Right half of a solar walking toy's body; carries the motor and the gear train's right ends. Datum: shoulder axis at the seam; x rearward, y up, z outward, mm.
Ø2 shaft at 0/0, Ø2 pins at 1.9/8.8 and 16.8/-7.8 to z 17.5; their gears end at z 4.25, 10.75, -1.35. Crown gear at 1.9/8.8: Ø14.5, z 4.85 to 7.3.
Motor Ø6×12: axis z 9, front face 10.8/6.2, nose up 16°; clamp holes Ø1.9 at 15.1/10.4, 15.3/-0.5.
Solar carrier 37.5×28.5, centred 36.1/8, falling 26° rearward; end tongues 1 thick, 2 long, 3.7 down.
Left half: Ø1.9 holes at 5.3/-18.1, 32.8/-20.5, 55.8/-10.4; one more at 15.1/10.4, in a post that reaches across the seam to z 6.
Arm, z 21.2: Ø2.5 holes at 3/6.9, 7.1/2.6; Ø2 pin at -5.3/-9.6, in to z 14.5. Gears on shaft and arm pin start at z 21.6.
Leg, z 22.4: Ø2.5 holes at 40.7/-12.8, 47.1/-8.7, 53.3/-12.1.
Muzzle slot 3×5.6 at x -9.1, z 3.5, to y 12.
Peg holes and muzzle slot are 0.2 wider than these sizes, with crush ribs 0.1 tight across.
Hind wheel Ø31, pinned at 51.3/-34.3: wheel outside z 16.5, pin 15.3.
A finger presses 20 N on the carrier, or 20 N down on the muzzle at x -18.5. 100,000 a year; moulds open straight.

Nearly every interface points along z, so I draw the mould that way and need no side core. It is moulded in clear ABS with a 1.3 mm wall, tough enough for pressed pegs.

The shaft and both pins get long bosses. Each bore fits at 2.1 mm only over its last 2.8 mm and tapers before that, so it can be drawn. Its mouth is a funnel, because the pins arrive unseen when the body is closed. The boss ends also stop the gears. At the shoulder only half a boss reaches in to z 4.55, as the crown gear fills the other side.

The motor lies in a cradle with saddles and end stops, between two pegs for its clamp. The upper peg runs on 3.2 mm into a post of the left half, which keeps the clamp from coming off. Three pegs, 5 mm long, join the left half; limb pegs are 2.5 mm thick and also 5 mm long. The carrier's slots have flared mouths and crush ribs, which hold it upright until the body is shut. The wheel well has a radius of 18 mm, 2.5 mm clear of the wheel.

The part in CadQuery (millimetres):

```python
"""Right torso. It is drawn with z outward and mirrored at the end: in the finished solid, outward is -z."""

import math
import cadquery as cq


def polar(length, angle):
    return cq.Vector(length * math.cos(math.radians(angle)), length * math.sin(math.radians(angle)))


WALL, RIB, DRAFT, LEAST_DRAFT = 1.3, 1.0, 1.0, 0.6
LEAD_IN, END_FLOAT = 0.3, 0.2
PEG_D, PEG_LENGTH, SOCKET_D = 1.9, 3.2, 3.9
LONG_PEG = 5
LIMB_PEG_D = 2.5
CRUSH = 0.05
CRUSH_ANGLE = 60
CRUSH_RAMP = 0.7
PIN_D = 2.0
PIN_PLAY = 0.02
CHEST_BORE = 2.1
BOSS_D = 4.5
GRIP, BEARING, FUNNEL_D = 4, 2.8, 3.2  # the length of the ribs, or of the straight bore, at a deep seat's far end; the rest has draft
MODULE = 0.5
PINION_FORM = (9, 0.4, 0.9, 1.4)
WHEEL_FORM = (27, -0.4, 1.2, 1.15)
SHOW_FORM, SHOULDER_FORM, ARM_FORM = (47, 0.4, 0.9, 1.45), (18, 0, 1, 1.25), (26, 0, 1, 1.25)
CHEST_FACE = 1.5
PINION_FACE = 3
COLLAR_D, COLLAR_T = 3.3, 0.4  # each pinion ends in a thrust collar, so that no tooth rubs on the next gear
CROWN_DISC = 1.3
CROWN_DEPTH = 1.15
CROWN_HUB = 4.6
CROWN_OFFSET = 2.85
SHAFT_FLANGE_T = 0.5


def centres(a, b):
    return MODULE * (a[0] + b[0]) / 2


ARM_ANGLES, CROWN_ANGLE, SHOW_ANGLE, WHEELBASE = (241, 248, 256), 78, -25, 64.6
UPPER_IDLER = polar(centres(SHOULDER_FORM, ARM_FORM), ARM_ANGLES[0])
LOWER_IDLER = UPPER_IDLER + polar(centres(ARM_FORM, ARM_FORM), ARM_ANGLES[1])
HAND = LOWER_IDLER + polar(centres(ARM_FORM, ARM_FORM), ARM_ANGLES[2])
HIND = HAND + cq.Vector(WHEELBASE, 0, 0)
CROWN = polar(centres(PINION_FORM, WHEEL_FORM), CROWN_ANGLE)
SHOW = polar(centres(WHEEL_FORM, SHOW_FORM), SHOW_ANGLE)
MOTOR_D = 6
MOTOR_L = 12
MOTOR_NOSE = 2.2
MOTOR_TILT, MOTOR_BACK, MOTOR_OUT = -16, 9.3, 9
MOTOR = cq.Location(CROWN + polar(MOTOR_BACK, MOTOR_TILT), cq.Vector(0, 0, 1), MOTOR_TILT)
CLAMP_EYES = [(3, 5.2), (6.2, -5.2)]
CLAMP_SPAN = (1, 10)
CLAMP_EYE_HEIGHT = 2.8
UPPER_EYE, LOWER_EYE = ((MOTOR * cq.Location(cq.Vector(x, y, 0))).toTuple()[0] for x, y in CLAMP_EYES)
CROWN_FLOAT = 0.1
FIRST_FLOAT = 0.3
HALF_BOSS_D = 5
COMPOUND_HEIGHT = CHEST_FACE + PINION_FACE + COLLAR_T
CROWN_LEVEL = CROWN_OFFSET - MOTOR_OUT
FIRST_LEVEL = CROWN_LEVEL + CROWN_DISC + 2 * FIRST_FLOAT
OUTPUT_LEVEL = FIRST_LEVEL + COMPOUND_HEIGHT + END_FLOAT + SHAFT_FLANGE_T
CHEST_PIN_LENGTH, PIN_SLACK = 35, 0.6  # a pin's second seat is this much too deep, so that a long pin holds nothing apart
TORSO = [(-12.8, 1.8, 6, 5.5, 0), (-7.8, -11.2, 12, 6.5, 0), (3.8, -21.2, 10, 2, 0), (54.2, -24.2, 5, 0, 0),
         (64, -8.2, 6, 0, 0), (36.6, 8.1, 140, 0, 0), (19.6, 15.3, 70, 0, 0), (2.8, 18.4, 7, 2, 0.5)]
TORSO_HALF, TORSO_EDGE = 21.2, 1.8
SIDE_INSIDE = TORSO_HALF - WALL / 2
WELL_RADIUS, WELL_FLOOR = 18, 14.5
TORSO_PEGS = [(5.3, -18.1), (32.8, -20.5), (55.8, -10.4)]
JAGGED_WINDOWS = [
    [(40.4, -0.6), (27.3, 5.3, 1.5), (25.3, 0.2), (26.7, -0.9), (28.5, 0.4), (30.4, -2.2), (32, -0.7), (34, -3.4), (35.5, -2), (37.7, -5.4), (39.6, -3.9)],
    [(35.2, -5.9), (21.3, -0.3, 1.8), (19.6, -4.7, 1.5), (22, -6.7), (23.4, -5.4), (25.2, -7.8), (27, -6.5), (28.8, -9), (30.3, -7.9), (32.5, -11.1), (34.4, -9)],
    [(32.5, -11.9), (24.5, -10.3), (24.8, -14.2), (26.9, -16.2), (28.6, -14.4), (30.5, -17.8), (32.4, -17.2)]]
JAG_RADIUS = 0.5  # where a corner gives none
CHEST_ANGLE = math.degrees(math.atan2(TORSO[-1][1] - TORSO[0][1], TORSO[-1][0] - TORSO[0][0]))
NECK_OPENING, NECK_OPENING_AT, NECK_OPENING_HALF = (14.4, 5), (-0.9, 12.2), 8.2  # lets the crown gear stand into the head
NECK_X, NECK_OUT, NECK_THICK, NECK_WIDTH, NECK_FOOT, NECK_TOP = -9.1, 3.5, 3, 5.6, 2.8, 12
IDLER_BOSS_D = 4
IDLER_BOSS_ROOT = 7
ARM_PIN_ROOT = 14.5
PANEL_L = 35
PANEL_W = 26
PANEL_PLAY = 0.3
CARRIER = cq.Location(cq.Vector(36.1, 7.95, 0), cq.Vector(0, 0, 1), -26)
CARRIER_WALL = 1.1
CARRIER_L, CARRIER_W = (size + PANEL_PLAY + 2 * CARRIER_WALL for size in (PANEL_L, PANEL_W))
TONGUE_REACH, TONGUE_T, TONGUE_LEVEL, LEDGE_TIP, SLOT_PLAY = 2, 1, -3.7, 10, 0.2
BACK_RIBS, BACK_RIB_DEPTH = (-10, 12), 4.4  # under the back, on each side of the carrier
LEG_STAND_OFF = 1.2
LEG_RIM = TORSO_HALF + LEG_STAND_OFF
LEG = ((-4.3, 30.8), (-10.1, 29.4), (-14.4, 25.2), (-16, 19), (-14.5, 11.1), (-12.3, 3.8), (-11.1, -2), (-9.2, -6.5), (-5.4, -9.9),
       (-0.2, -11.4), (4.1, -10.8), (7.7, -8.5), (10.3, -4), (10.9, 3.1), (10.2, 12.5), (8.4, 20.5), (5.2, 26), (0.7, 29.6))
ARM_SOCKETS, LEG_SOCKETS = [(3, 6.9), (7.1, 2.6)], [(-10.6, 21.5), (-4.2, 25.6), (2, 22.2)]
LAND_WIDTH, LAND_INSET = 1.5, 0.7  # a hind leg's rim bears on a raised land of the hip, below its pegs as well as above them
ARM_GEAR_LEVEL = TORSO_HALF + 2 * END_FLOAT
IDLER_PIN_HEAD = ARM_GEAR_LEVEL - END_FLOAT


def slope(angle):
    return math.tan(math.radians(angle))


def placed(solid, location):
    return cq.Workplane(obj=solid.val().moved(location))


def turned(*profile):
    """A solid about Z from (radius, z) points that run from one end to the other."""
    points = [(0, profile[0][1]), *profile, (0, profile[-1][1])]
    return cq.Workplane("XZ").polyline(points).close().revolve(360, (0, 0, 0), (0, 1, 0))


def narrowing(length, width, low, high, draft=DRAFT):
    """A block whose sides lean inward on the way up."""
    return cq.Workplane("XY", origin=(0, 0, low)).rect(length, width).extrude(high - low, taper=draft)


def flared(length, width, low, high):
    """A block whose sides lean outward on the way up."""
    growth = 2 * (high - low) * slope(DRAFT)
    return (
        cq.Workplane("XY", origin=(0, 0, low))
        .rect(length, width)
        .workplane(offset=high - low)
        .rect(length + growth, width + growth)
        .loft()
    )


def prism(wire, height):
    return cq.Workplane("XY").add(wire).toPending().extrude(height)


def post(d, tip, root):
    """A round boss, d across at its tip, with draft."""
    return turned((d / 2, tip), (d / 2 + abs(root - tip) * slope(DRAFT), root))


def peg(root, tip, d=PEG_D, draft=0):
    """A peg with a lead-in at its tip. With draft, it is d across at half its length."""
    taper = abs(tip - root) / 2 * slope(draft)
    return turned((d / 2 + taper, root), (d / 2 - taper, tip - math.copysign(LEAD_IN, tip - root)), (d / 2 - LEAD_IN, tip))


def deep_seat(d, mouth, floor, funnel):
    """A hole in a long boss: it guides its pin from the mouth on, and fits it at the far end. A funnel finds a pin that comes in unseen."""
    step = floor - BEARING
    throat = d / 2 + (step - mouth) * slope(LEAST_DRAFT)
    lead = (funnel / 2 - throat) / slope(30)
    return turned((funnel / 2, mouth), (throat, mouth + lead), (d / 2, step), (d / 2, floor))


def ribbed(hole, crests, mouth, floor):
    """A hole with V-shaped crush ribs along it, each with a ramp at the mouth. A crest is a place whose X points into the wall."""
    foot = 0.6
    way = math.copysign(1, floor - mouth)
    half = foot * slope(CRUSH_ANGLE / 2)
    ramp = (
        cq.Workplane("XZ")
        .polyline([
            (2 * CRUSH_RAMP * slope(30), mouth - way * CRUSH_RAMP),
            (-slope(30), mouth - way * CRUSH_RAMP),
            (-slope(30), mouth + way * (CRUSH_RAMP + 1)),
        ])
        .close()
        .extrude(1, both=True)
    )
    rib = (
        cq.Workplane("XY", origin=(0, 0, mouth))
        .polyline([(0, 0), (foot, -half), (foot, half)])
        .close()
        .extrude(floor - mouth)
        .cut(ramp)
    )
    for crest in crests:
        hole = hole.cut(placed(rib, crest))
    return hole


def three_crests(across, first):
    return [
        cq.Location(cq.Vector(0, 0, 0), cq.Vector(0, 0, 1), first + 120 * k) * cq.Location(cq.Vector(across / 2 - CRUSH, 0, 0))
        for k in range(3)
    ]


def pin_socket(mouth, floor, grip, d=PIN_D):
    """A close seat whose wall carries a smooth pin's load. Three straight ribs hold the pin in, over that grip at the far end."""
    way = math.copysign(1, floor - mouth)
    throat = d / 2 + PIN_PLAY + (abs(floor - mouth) - LEAD_IN) * slope(LEAST_DRAFT)
    hole = turned((throat + LEAD_IN * slope(30), mouth), (throat, mouth + way * LEAD_IN), (d / 2 + PIN_PLAY, floor))
    return ribbed(hole, three_crests(d, 90), floor - way * grip, floor)


def rounded(corners):
    """A closed wire through (x, y, radius) corners."""
    points = [cq.Vector(x, y, 0) for x, y, _ in corners]
    arcs = []
    for k, point in enumerate(points):
        radius = corners[k][2]
        a, b = ((q - point).normalized() for q in (points[k - 1], points[(k + 1) % len(points)]))
        half = a.getAngle(b) / 2
        reach = radius / math.tan(half)
        middle = point + (a + b).normalized() * (radius / math.sin(half) - radius)
        arcs.append((point + a * reach, middle, point + b * reach))
    edges = []
    for k, (start, middle, end) in enumerate(arcs):
        edges += [cq.Edge.makeLine(arcs[k - 1][2], start), cq.Edge.makeThreePointArc(start, middle, end)]
    return cq.Wire.assembleEdges(edges)


def torso_section(out, inset):
    """The torso's outline at that distance from the seam."""
    points = [cq.Vector(x, y, 0) + cq.Vector(back, -down, 0) * (out / TORSO_HALF) ** 3 for x, y, _, back, down in TORSO]
    inset += min(out, TORSO_HALF - TORSO_EDGE) * slope(DRAFT)
    corners = []
    for k, point in enumerate(points):
        ways = [(q - p).normalized() for p, q in ((points[k - 1], point), (point, points[(k + 1) % len(points)]))]
        a, b = (cq.Vector(-way.y, way.x, 0) for way in ways)
        moved = point + (a + b) * (inset / (1 + a.dot(b)))
        corners.append((moved.x, moved.y, TORSO[k][2] - inset))
    return rounded(corners).translate(cq.Vector(0, 0, out))


def torso_body(inset=0):
    """Half of the torso as a solid, or what lies that far inside its skin."""
    edge, straight = TORSO_EDGE - inset, TORSO_HALF - TORSO_EDGE
    side = cq.Solid.makeLoft([torso_section(straight * k / 4, inset) for k in range(5)])
    rim = cq.Solid.makeLoft([
        torso_section(straight + edge * math.sin(a), TORSO_EDGE - edge * math.cos(a))
        for a in (k * math.pi / 8 for k in range(5))
    ])
    well = post(2 * (WELL_RADIUS + inset), WELL_FLOOR - inset, TORSO_HALF + 1).translate(HIND)
    return cq.Workplane(obj=side).union(cq.Workplane(obj=rim)).cut(well)


def torso_openings():
    """The openings for the carrier and under the head, which run out from the seam."""
    carrier = narrowing(CARRIER_L + 4 * SLOT_PLAY, 7, 0, CARRIER_W / 2 + SLOT_PLAY).translate((0, -1, 0))
    head = narrowing(*NECK_OPENING, 0, NECK_OPENING_HALF).rotate((0, 0, 0), (0, 0, 1), CHEST_ANGLE)
    return placed(carrier, CARRIER).union(head.translate((*NECK_OPENING_AT, 0)))


def neck():
    """Each half has one of the two posts that the muzzle is pressed on"""
    low = NECK_OUT - NECK_WIDTH / 2
    return (
        narrowing(NECK_THICK + NECK_WIDTH * slope(DRAFT), NECK_TOP - NECK_FOOT, low, low + NECK_WIDTH)
        .translate((NECK_X, (NECK_TOP + NECK_FOOT) / 2, 0))
        .faces(">Y")
        .edges("not <Z")
        .chamfer(LEAD_IN)
    )


def tongue_slots():
    """Slots with a flared mouth for the carrier's tongues. Those of the right half have crush ribs, and hold it upright until the torso is shut"""
    size, floor = (CARRIER_L + 2 * (TONGUE_REACH + SLOT_PLAY), TONGUE_T + 2 * SLOT_PLAY), CARRIER_W / 2
    slots = narrowing(*size, LEDGE_TIP, floor).union(
        narrowing(*(side + 2 * LEAD_IN for side in size), LEDGE_TIP, LEDGE_TIP + 1, draft=20)
    )
    crests = [
        cq.Location(cq.Vector(end * (CARRIER_L + TONGUE_REACH + 2 * SLOT_PLAY) / 2, 0, 0), cq.Vector(0, 0, 1), face)
        * cq.Location(cq.Vector(TONGUE_T / 2 - CRUSH, 0, 0))
        for end in (1, -1) for face in (90, -90)
    ]
    return placed(ribbed(slots, crests, floor - GRIP, floor), CARRIER * cq.Location(cq.Vector(0, TONGUE_LEVEL, 0)))


def drawn_in(outline, inset):
    """The points of a limb's rim, moved that far inward."""
    points = [cq.Vector(x, y, 0) for x, y in outline]
    rim = cq.Edge.makeSpline(points, periodic=True)
    moved, along = [], 0.0  # the spline's parameter is the length of the chords so far
    for k, point in enumerate(points):
        if k:
            along += (point - points[k - 1]).Length
        way = rim.tangentAt(along, mode="parameter")
        moved.append((point.x - way.y * inset, point.y + way.x * inset))
    return moved


def hip_land():
    """The land under a hind leg's rim, from the wheel well round the top and down again."""
    outline = torso_section(TORSO_HALF, LAND_INSET).translate(cq.Vector(0, 0, -TORSO_HALF))
    return (
        cq.Workplane("XY", origin=(HIND.x, HIND.y, SIDE_INSIDE))
        .spline(list(LEG), periodic=True, makeWire=True)
        .spline(drawn_in(LEG, LAND_WIDTH), periodic=True, makeWire=True)
        .extrude(LEG_RIM - SIDE_INSIDE)
        .cut(cq.Workplane("XY", origin=(HIND.x, HIND.y, 0)).circle(WELL_RADIUS + LEAD_IN).extrude(LEG_RIM + 5))
        .intersect(prism(outline, LEG_RIM + 5))
    )


def torso_shell(fittings):
    """What both halves share, with the bosses and ribs of one half inside it."""
    room = torso_body(WALL)
    for end in (1, -1):
        ledge = flared(TONGUE_REACH + 1, 4, LEDGE_TIP, SIDE_INSIDE)
        room = room.cut(placed(ledge.translate((end * (CARRIER_L / 2 + TONGUE_REACH), TONGUE_LEVEL, 0)), CARRIER))
    low = CARRIER_W / 2 + 2 * SLOT_PLAY
    for x in BACK_RIBS:
        rib = flared(RIB, BACK_RIB_DEPTH, low, low + SIDE_INSIDE - CARRIER_W / 2)
        room = room.cut(placed(rib.translate((x, -BACK_RIB_DEPTH / 2, 0)), CARRIER))
    room = room.cut(fittings)
    # a web ties the rearmost post to the tail
    web = flared(5.2, RIB, END_FLOAT, END_FLOAT + TORSO_HALF).translate((5.2 / 2, 0, 0)).rotate((0, 0, 0), (0, 0, 1), 12)
    room = room.cut(web.translate((*TORSO_PEGS[-1], 0)))
    # a gusset carries the neck's root into the point of the chest
    gusset = flared(2 * NECK_THICK, NECK_TOP, 0, TORSO_HALF)
    room = room.cut(gusset.translate((NECK_X - NECK_THICK / 2, NECK_FOOT + NECK_TOP / 2, 0)))
    room = room.cut(post(IDLER_BOSS_D, ARM_PIN_ROOT - PIN_SLACK - WALL, TORSO_HALF).translate(UPPER_IDLER))

    part = (
        torso_body()
        .union(neck())
        .union(hip_land())
        .union(post(IDLER_BOSS_D, IDLER_PIN_HEAD, IDLER_BOSS_ROOT).translate(UPPER_IDLER))
        .union(post(COLLAR_D, ARM_GEAR_LEVEL - END_FLOAT, SIDE_INSIDE))  # thrust ring for the shoulder gear
        .cut(room)
        .cut(torso_openings())
        .cut(tongue_slots())
        # grips the arm's steel pin, the third point that the arm is held by
        .cut(pin_socket(IDLER_PIN_HEAD, ARM_PIN_ROOT - PIN_SLACK, LONG_PEG + PIN_SLACK).translate(UPPER_IDLER))
    )
    for x, y in ARM_SOCKETS:
        part = part.union(peg(TORSO_HALF, TORSO_HALF + LONG_PEG, LIMB_PEG_D, LEAST_DRAFT).translate((x, y, 0)))
    for x, y in LEG_SOCKETS:
        at = HIND + cq.Vector(x, y, 0)
        part = part.union(post(SOCKET_D - 0.5, LEG_RIM, SIDE_INSIDE).translate(at))
        part = part.union(peg(LEG_RIM, LEG_RIM + LONG_PEG, LIMB_PEG_D, LEAST_DRAFT).translate(at))
    return part


def motor_cradle():
    """Walls, saddles and end stops that bed half of the motor, in the motor's frame."""
    outside = MOTOR_D / 2 + RIB + 0.1
    front = -RIB - 0.1
    length = CLAMP_SPAN[1] - front
    inner = CLAMP_SPAN[1] - CLAMP_SPAN[0] - RIB
    keel = MOTOR_L + RIB + 0.1
    part = (
        flared(length, 2 * outside, MOTOR_OUT, SIDE_INSIDE)
        .translate((front + length / 2, 0, 0))
        .cut(narrowing(inner, MOTOR_D + 0.2, MOTOR_OUT, SIDE_INSIDE).translate((CLAMP_SPAN[0] + inner / 2, 0, 0)))
        # keel, which ends as the rear stop
        .union(flared(keel, RIB, MOTOR_OUT + 1.5, SIDE_INSIDE).translate((keel / 2, 0, 0)))
    )
    for x, y in CLAMP_EYES:
        part = part.union(post(SOCKET_D, MOTOR_OUT, SIDE_INSIDE).translate((x, y, 0)))
    motor = turned((MOTOR_NOSE / 2 + 0.3, -2), (MOTOR_NOSE / 2 + 0.3, -0.1), (MOTOR_D / 2, -0.1), (MOTOR_D / 2, MOTOR_L + 0.1))
    return part.cut(motor.rotate((0, 0, 0), (0, 1, 0), 90).translate((0, 0, MOTOR_OUT)))


crown_tip, shoulder_tip = CROWN_HUB + CROWN_FLOAT - CROWN_LEVEL, CROWN_DEPTH + 3 * END_FLOAT - CROWN_LEVEL
thrust_tip, show_tip = FIRST_FLOAT - FIRST_LEVEL, END_FLOAT - OUTPUT_LEVEL

# half a boss reaches past the crown gear, and keeps the first stage in its place
crown_side = cq.Workplane("XY").box(10, 10, 60, centered=(False, True, True)).rotate((0, 0, 0), (0, 0, 1), CROWN_ANGLE)
fittings = post(HALF_BOSS_D + 0.2, shoulder_tip, TORSO_HALF).union(post(HALF_BOSS_D, thrust_tip, shoulder_tip).cut(crown_side))
for at, tip in ((CROWN, crown_tip), (SHOW, show_tip)):
    fittings = fittings.union(post(BOSS_D, tip, TORSO_HALF).translate(at))
for x, y in TORSO_PEGS:
    fittings = fittings.union(post(SOCKET_D - 0.6, 0, TORSO_HALF).translate((x, y, 0)))
fittings = fittings.union(placed(motor_cradle(), MOTOR))

part = torso_shell(fittings)
for x, y in TORSO_PEGS:
    part = part.union(peg(0, -LONG_PEG, draft=LEAST_DRAFT).translate((x, y, 0)))
for at, length in ((UPPER_EYE, CLAMP_EYE_HEIGHT + END_FLOAT + PEG_LENGTH), (LOWER_EYE, CLAMP_EYE_HEIGHT + LEAD_IN)):
    part = part.union(peg(MOTOR_OUT, MOTOR_OUT - length, draft=LEAST_DRAFT).translate(at))
for at, tip in ((CROWN, crown_tip), (SHOW, show_tip)):
    part = part.cut(deep_seat(CHEST_BORE, tip, CHEST_PIN_LENGTH / 2 + PIN_SLACK, FUNNEL_D).translate(at))
part = part.cut(deep_seat(CHEST_BORE, shoulder_tip, ARM_GEAR_LEVEL - END_FLOAT, FUNNEL_D - 0.4))
part = part.cut(turned((FUNNEL_D / 2, thrust_tip), (FUNNEL_D / 2 - 0.2, shoulder_tip)))
for window in JAGGED_WINDOWS:
    outline = rounded([(*at, JAG_RADIUS)[:3] for at in window])
    part = part.cut(prism(outline, WALL + 1).translate((0, 0, TORSO_HALF - WALL - 0.5)))

result = part.mirror("XY")
```
